This is the body of a two-pole 12 V motor: it holds two bonded ferrite magnets, 31 mm across outside and 24.8 mm inside, 42 mm long and 120° wide, with about 0.3 T at their inner faces, and closes their magnetic circuit. It stands between end pieces 34 mm in diameter whose faces leave 57.8 mm for it, centred by spigots of 30.92 and 30.94 mm that each carry a key 3 mm wide reaching to 15.88 mm radius, in line with the middle of one magnet. A wire duct 3 mm in diameter and two M2 bolts run between the magnets; the outside sees spray and dust, and 50,000 are needed a year.

The can has to carry flux, so it must be magnetic steel; aluminium would lose most of the torque. With about 0.3 T at the magnets, half a pole sends 12.4 x 1.05 x 0.3 = 3.9 T mm into each side. Spread from 42 to 57.8 mm of length over a 1.5 mm wall, that is about 1.9 T. The steel is near saturation, the price of a 34 mm motor, so the wall uses all the room from 31 to 34 mm.

It is skimmed inside and out from steel tube, which makes the bore true for spigots and magnets, then parted off at 57.8 mm and painted.

One broached keyway, 3 mm wide and 15.9 mm deep in radius, runs the full length. It times both end pieces and the magnets' bonding fixture. It lies behind the middle of a magnet, where the flux divides and the wall carries least, so the 1.1 mm left there does no harm.

The part in OpenSCAD (millimetres):

```openscad
// Motor can. The magnets are bonded in a fixture that locates on the keyway, and magnetised in the finished motor.

$fn = 96;

MOTOR_D = 34;
CAN_BORE = 31;
CAN_L = 57.8;
CAN_KEY_W = 3;
CAN_KEY_R = 15.9;

module can() {
    linear_extrude(height = CAN_L)
        difference() {
            circle(d = MOTOR_D);
            circle(d = CAN_BORE);
            translate([0, -CAN_KEY_W / 2])
                square([CAN_KEY_R, CAN_KEY_W]);
        }
}

can();
```
